One piece must join a steering shaft's universal joint to its rubber isolator. From the joint's centre, with the shaft's axis as Y: two needle cups, 16 mm across and 9 long, sit on the Z axis with their outer rims at 21 mm. The other yoke's ears sweep a 25.7 mm radius between them, and the joint bends 30° all round. The cross, 39.5 mm over its 10 mm journals, goes in before the cups. Along Y, a 29 mm core starts at 40 mm, and the rubber bush on it lies from 45 to 85 mm; the bush is 36.2 mm across and must be squeezed to a 3 mm wall. An 8 mm pin, 45 mm long, crosses at 64 mm along Z, and should meet a firm stop after 2 to 4° each way. Torque is 100 N m, and 300 N m once. The whole must turn within 70 mm, in road spray; 20,000 a year.

Ears and barrel are one investment casting in C45, normalised and painted. The cored barrel saves cutting some 0.37 kg out of a solid forging.

- **Barrel:** 45 mm across, bored 35 mm to squeeze the rubber to 3 mm, with a 1 mm lead-in. The wall is 5 mm, and so is the floor between barrel and fork.
- **Stop holes:** 10 mm for the 8 mm pin, which touches after about 1/22 rad = 2.6°.
- **Fork:** the opening goes 32 mm deep, 6 mm beyond the other yoke's sweep. The arms widen from 25 to 29 mm towards the barrel, and 10 mm radii ease the corners.
- **Ears:** 26 mm across, bored 15.97 mm for a 0.03 mm press. Inner bosses reach in to 13.5 mm to back the needles, and their tips slope so that the cross can be tilted in.
- **Stakes:** four in each ear, pushed 0.8 mm over the cup's rim. The steel is left unhardened for them.

CAD program (FreeCAD, mm):

```python
"""Sleeve yoke."""

import math

import FreeCAD as App
import Part
from FreeCAD import Vector

PIN_AT = 64
BARREL_END = 90
BARREL_FLOOR = 37
SLEEVE_START = 40
EAR_D = 26
EAR_OUT = 22.5
ARM_W = 25
ARM_IN = 15
ARM_OUT = 21.5
EDGE_R = 1
EAR_IN, BOSS_D, RELIEF_AT, TIP_IN = 13.5, 20, 4, 17  # a boss in each ear backs the needles; its tip slopes to let the cross in
CUP_SEAT, RECESS_D, RECESS_DEPTH, STAKES, STAKE_W, STAKE_REACH = 15.97, 19, 0.8, 4, 4, 0.8  # seat and stakes
BARREL_D, BARREL_ROOT, TAPER_END, ROOT_W, WINDOW_R, STOP_HOLE = 45, 32, 19, 29, 10, 10
BARREL_BORE, BARREL_CORE, LEAD_IN = 35, 33.8, 1
CUP_END = 21
BOTH_SIDES = [0, 180]  # degrees about Y

ORIGIN = Vector(0, 0, 0)
X = Vector(1, 0, 0)
Y = Vector(0, 1, 0)
Z = Vector(0, 0, 1)


def polygon_face(points):
    return Part.Face(Part.makePolygon(points + points[:1]))


def ears():
    r = EAR_D / 2
    profile = [(0, EAR_IN), (BOSS_D / 2, EAR_IN), (r, ARM_IN), (r, EAR_OUT - 0.5), (r - 0.5, EAR_OUT), (0, EAR_OUT)]
    ear = polygon_face([Vector(0, -d, z) for d, z in profile]).revolve(ORIGIN, Z, 360)
    relief = polygon_face(
        [Vector(-r, -RELIEF_AT, EAR_IN), Vector(-r, -r, TIP_IN), Vector(-r, -r, EAR_IN)]
    ).extrude(X * (2 * r))
    ear = ear.cut(relief)
    return [ear, ear.mirror(ORIGIN, Z)]


def blocks(radius, length, bottom, height):
    block = Part.makeBox(length, STAKE_W, height, Vector(radius - length / 2, -STAKE_W / 2, bottom))
    return Part.makeCompound(
        [block.rotated(ORIGIN, Z, 180 / STAKES + i * 360 / STAKES) for i in range(STAKES)]
    )


def seat_cups(yoke, staked):
    """Bores both ears of the yoke in hand. Each stake is pushed over the cup's rim from a dent beside it."""
    for side in BOTH_SIDES:
        seat = Part.makeCylinder(CUP_SEAT / 2, EAR_OUT)
        recess = Part.makeCylinder(RECESS_D / 2, RECESS_DEPTH, Vector(0, 0, EAR_OUT - RECESS_DEPTH))
        yoke = yoke.cut(seat.rotated(ORIGIN, Y, side)).cut(recess.rotated(ORIGIN, Y, side))
        if staked:
            height = EAR_OUT - RECESS_DEPTH - CUP_END
            stakes = blocks(CUP_SEAT / 2, 2 * STAKE_REACH, CUP_END, height)
            dents = blocks(
                CUP_SEAT / 2 + 1.3 * height, height, EAR_OUT - RECESS_DEPTH - STAKE_REACH, STAKE_REACH
            )
            yoke = yoke.fuse(stakes.rotated(ORIGIN, Y, side)).removeSplitter()
            yoke = yoke.cut(dents.rotated(ORIGIN, Y, side))
    return yoke


def sleeve_casting(end=BARREL_END):
    r = BARREL_D / 2
    casting = polygon_face(
        [Vector(0, 0, 0), Vector(ARM_OUT, 0, 0), Vector(r, TAPER_END, 0), Vector(r, end, 0), Vector(0, end, 0)]
    ).revolve(ORIGIN, Y, 360)

    flank = polygon_face(
        [
            Vector(ARM_W / 2, 0, -r),
            Vector(ROOT_W / 2, BARREL_ROOT - 1, -r),
            Vector(2 * r, BARREL_ROOT - 1, -r),
            Vector(2 * r, 0, -r),
        ]
    ).extrude(Z * (2 * r))
    corner = Vector(ROOT_W / 2, BARREL_ROOT - 1, 0)
    flank = flank.makeFillet(
        WINDOW_R, [e for e in flank.Edges if e.CenterOfMass.distanceToPoint(corner) < 0.01]
    )

    outline = [
        (0, ARM_IN),
        (BOSS_D / 2, EAR_IN),
        (BARREL_ROOT, EAR_IN),
        (BARREL_ROOT, -EAR_IN),
        (BOSS_D / 2, -EAR_IN),
        (0, -ARM_IN),
    ]
    window = polygon_face([Vector(-r - 1, y, z) for y, z in outline]).extrude(X * (2 * (r + 1)))
    window = window.makeFillet(
        WINDOW_R,
        [
            e
            for e in window.Edges
            if abs(e.CenterOfMass.x) < 0.01 and abs(abs(e.CenterOfMass.z) - EAR_IN) < 0.01
        ],
    )

    casting = casting.cut(flank).cut(flank.mirror(ORIGIN, X)).cut(window)
    casting = casting.makeFillet(
        EDGE_R,
        [e for e in casting.Edges if 1 < e.CenterOfMass.y < BARREL_ROOT and e.BoundBox.YLength > 0.05],
    )
    return casting.fuse(ears()).removeSplitter()


staked = True

core = Part.makeCylinder(BARREL_CORE / 2, BARREL_END - BARREL_FLOOR, Vector(0, BARREL_FLOOR, 0), Y)
bore = Part.makeCylinder(BARREL_BORE / 2, BARREL_END - SLEEVE_START, Vector(0, SLEEVE_START, 0), Y)
lead_depth = LEAD_IN / math.tan(math.radians(60 / 2))
lead = Part.makeCone(
    BARREL_BORE / 2, BARREL_BORE / 2 + LEAD_IN, lead_depth, Vector(0, BARREL_END - lead_depth, 0), Y
)
yoke = sleeve_casting().cut(core).cut(bore).cut(lead)

end_edges = [e for e in yoke.Edges if e.BoundBox.YMin > BARREL_END - 0.01]
yoke = yoke.makeChamfer(LEAD_IN / 2, [max(end_edges, key=lambda e: e.Length)])
yoke = yoke.makeFillet(EDGE_R, [e for e in yoke.Edges if abs(e.CenterOfMass.y - BARREL_FLOOR) < 1])
yoke = yoke.cut(Part.makeCylinder(STOP_HOLE / 2, 2 * BARREL_D, Vector(0, PIN_AT, -BARREL_D)))

result = seat_cups(yoke, staked)
Part.show(result)
```
